Two cables leave a robot's wrist through an open pocket and run on to the tilting hand. They must be gripped where they come out, so that the hand's motion does not tug at the wiring inside.

Datum: midway between two M5 threads at y ±18 on a flat pad; x toward the hand, z outward; mm.

- Cables: Ø8 and Ø6, rising out of the pocket at x 26, y ±25.
- Each is held by an M16 cable gland with a lock nut behind. The glands point along x, with axes at y ±25, z 15, and their seat at x 62, and stand out 25 from it.
- There must also be a place to tie the cables down.
- Pull up to 100 N, changing direction with every move.
- Press-shop air, with oil and scale.
- 400 brackets a year.

The glands must face the hand, parallel to the pad, and stand low over it. One strip of 3 mm S355 does this with two bends: 40 degrees up from the foot, then 130 degrees back down. The last leg then stands square to the pad and carries both glands in 16.4 mm holes. It is laser-cut, bent and powder-coated.

The cables curve toward the glands close to the sloping leg. That leg is therefore waisted to 34 mm, which leaves 4 mm between its edge and the thicker cable, seen from above. Foot and gland leg are wider, 54 and 76 mm, for their screws and nuts.

Four 4 mm holes in the waist take cable ties. They also make it the weakest section, with 26 mm of metal left. A pull of 100 N square to the pad, at the gland's outer end, acts 61 mm from the holes nearer the foot: 100 × 61 / (26 × 3² / 6) = 156 MPa. That is under half the yield stress; how long it lasts under changing pulls is to be tested.

CAD program (FreeCAD, mm):

```python
"""Gland bracket."""

import math
import FreeCAD as App
import Part
from FreeCAD import Vector

CLEARANCE = {3: 3.4, 4: 4.5, 5: 5.5, 6: 6.6, 8: 9, 10: 11, 12: 13.5, 14: 15.5, 16: 17.5}


def oblong(u0, u1, v0, v1):
    return [(u0, v0), (u1, v0), (u1, v1), (u0, v1)]


def mirrored(half):
    """An outline that is symmetric about its first axis, from its upper half."""
    return [(u, -v) for u, v in half if v] + half[::-1]


def outline(points):
    """A flat face through points."""
    return Part.Face(Part.makePolygon(points + points[:1]))


GLAND_SCREWS = [(902, -18), (902, 18)]

K_FACTOR, BRACKET_THICK = 0.38, 3


def allowance(angle):
    return math.radians(abs(angle)) * BRACKET_THICK * (1 + K_FACTOR)


def bend_lines(legs, angles):
    """Where the bends lie on the blank, from the straight lengths before them."""
    lines, x = [], 0
    for leg, angle in zip(legs, angles):
        lines.append(x + leg + allowance(angle) / 2)
        x += leg + allowance(angle)
    return lines


def hinge_height(angle):
    return 2 * BRACKET_THICK if angle > 0 else -BRACKET_THICK


def leg_places(bends):
    """How each leg of the blank is moved by the bends before it."""
    places = [App.Placement()]
    for x, angle, _, _ in bends:
        hinge = Vector(x - allowance(angle) / 2, 0, hinge_height(angle))
        turn = App.Placement(Vector(0, 0, 0), App.Rotation(Vector(0, 1, 0), -angle), hinge)
        shift = App.Placement(Vector(-allowance(angle), 0, 0), App.Rotation())
        places.append(places[-1] * turn * shift)
    return places


GLAND_BENDS = bend_lines((13, 49), (40, -130))
GLANDS = [(GLAND_BENDS[1] + 20, z) for z in (-25, 25)]

# A flat blank on z = 0. Its bends cross it along y, with an inner radius of one thickness.
corners = mirrored([(-9, 27), (GLAND_BENDS[0] + 5, 27), (GLAND_BENDS[0] + 16, 17),
                    (GLAND_BENDS[1] - 20, 17), (GLAND_BENDS[1] - 10, 38), (GLAND_BENDS[1] + 33, 38)])
# spots, diameter
holes = [([(0, z) for _, z in GLAND_SCREWS], CLEARANCE[5]),
         (GLANDS, 16.4),
         (oblong(30, 42, -7, 7), 4)]
# x, angle, y from, y to
bends = [(GLAND_BENDS[0], 40, -27, 27), (GLAND_BENDS[1], -130, -38, 38)]

blank = outline([Vector(x, y, 0) for x, y in corners]).extrude(Vector(0, 0, BRACKET_THICK))
for spots, d in holes:
    for x, y in spots:
        blank = blank.cut(Part.makeCylinder(d / 2, BRACKET_THICK + 2, Vector(x, y, -1)))

ends = [-2000] + [x + way * allowance(angle) / 2 for x, angle, _, _ in bends for way in (-1, 1)] + [2000]
parts = []
for k, place in enumerate(leg_places(bends)):
    x0, x1 = ends[2 * k], ends[2 * k + 1]
    leg = blank.common(Part.makeBox(x1 - x0, 200, BRACKET_THICK + 2, Vector(x0, -100, -1)))
    parts.append(leg.transformed(place.toMatrix()))
    if k < len(bends):
        _, angle, y0, y1 = bends[k]
        edge = outline([Vector(x1, y, z) for y, z in oblong(y0, y1, 0, BRACKET_THICK)])
        bend = edge.revolve(Vector(x1, 0, hinge_height(angle)), Vector(0, -1 if angle > 0 else 1, 0), abs(angle))
        parts.append(bend.transformed(place.toMatrix()))

result = parts[0].multiFuse(parts[1:]).removeSplitter()
Part.show(result)
```
